Wanted: the sun gear for the last planetary stage of a knee drive, five a year. It meshes with four 28-tooth planets, module 0.8, 20 degree pressure angle, 20.8 mm from its axis.

It sits on a 10.01 mm stub with a 3 x 3 x 8 key to DIN 6885. Measured from its lower end, the planets' teeth run from 2 to 10 mm and a collar on the stub stops it at 10.5 mm. The lower end rests on a 10 x 19 x 5 ball bearing, of which only the inner ring turns with the sun. That ring is 12.9 mm across; the outer ring's face begins at 16.3 mm.

The stub brings 6.35 N m at peak, in both directions. The stage is greased and closed.

The centre distance fixes the teeth: 2 x 20.8 / 0.8 = 52, less the planet's 28, leaves 24. Each of the four meshes carries 6.35 / 0.0096 / 4 = 165 N. The sun meets four planets in every turn relative to their carrier, so its teeth are case-hardened 16MnCr5, hobbed and ground.

The teeth are 9 mm wide and overlap the planets by 0.5 mm at each end, so small errors in height cost no contact.

At full diameter the teeth would rub on the bearing's outer ring. A hub 15 mm across and 1.5 mm high therefore carries the gear on the inner ring alone. Hub and teeth add up to the 10.5 mm under the collar.

The 10 mm bore is a light press on the stub, and the key carries the torque. Its keyway is 1.4 mm deep and runs through, so it can be broached; about 2 mm of steel remains between its corners and the tooth roots.

CAD program (CadQuery, mm):

```python
"""Second sun."""

from math import acos, cos, degrees, pi, radians, sin, tan
import cadquery as cq

LEAD_IN = 0.3
CARRIER_BEARING = (10, 19, 5)  # 6800
PRESSURE_ANGLE = 20
BACKLASH = 0.05
SECOND_M = 0.8
SECOND_SUN = 24
SECOND_SUN_W, SECOND_HUB_D, SECOND_HUB_H = 9, 15, 1.5
KEY_DEPTH = {2: (1.2, 1), 3: (1.8, 1.4)}  # DIN 6885: in the shaft, in the hub
CARRIER_KEY = (3, 8)


def polar(r, angle):
    return r * cos(radians(angle)), r * sin(radians(angle))


def tooth_flank(module, teeth):
    """(radius, half angle) along one involute flank, root to tip."""
    pitch = module * teeth / 2
    base = pitch * cos(radians(PRESSURE_ANGLE))
    root, tip = pitch - 1.25 * module, pitch + module
    involute = lambda r: tan(acos(base / r)) - acos(base / r)
    half = (pi * module / 2 - BACKLASH) / 2 / pitch + involute(pitch)
    start = max(root, base)
    flank = [(r, degrees(half - involute(r))) for r in (start + (tip - start) * share for share in (0, 0.2, 0.55, 1))]
    return root, flank


def gear_outline(module, teeth, z=0):
    """A tooth lies on +x."""
    root, flank = tooth_flank(module, teeth)
    step, (foot, wide), (tip, narrow) = 360 / teeth, flank[0], flank[-1]
    outline = cq.Workplane("XY", origin=(0, 0, z)).moveTo(*polar(root, -wide))
    for k in range(teeth):
        middle = k * step
        if foot > root:
            outline = outline.lineTo(*polar(foot, middle - wide))
        outline = (
            outline.spline([polar(r, middle - a) for r, a in flank[1:]], includeCurrent=True)
            .threePointArc(polar(tip, middle), polar(tip, middle + narrow))
            .spline([polar(r, middle + a) for r, a in flank[-2::-1]], includeCurrent=True)
        )
        if foot > root:
            outline = outline.lineTo(*polar(root, middle + wide))
        outline = outline.threePointArc(polar(root, middle + step / 2), polar(root, middle + step - wide))
    return outline.close()


height = SECOND_HUB_H + SECOND_SUN_W
bore = CARRIER_BEARING[0]

hub = cq.Workplane("XY").circle(SECOND_HUB_D / 2).extrude(SECOND_HUB_H)
keyway = cq.Workplane("XY").box(
    bore / 2 + KEY_DEPTH[CARRIER_KEY[0]][1], CARRIER_KEY[0], height, centered=(False, True, False)
)

sun = (
    gear_outline(SECOND_M, SECOND_SUN, SECOND_HUB_H)
    .extrude(SECOND_SUN_W)
    .union(hub)
    .cut(cq.Workplane("XY").circle(bore / 2).extrude(height))
)
sun = sun.edges("%CIRCLE").edges(cq.selectors.RadiusNthSelector(0)).chamfer(LEAD_IN)
sun = sun.cut(keyway)

result = sun
```
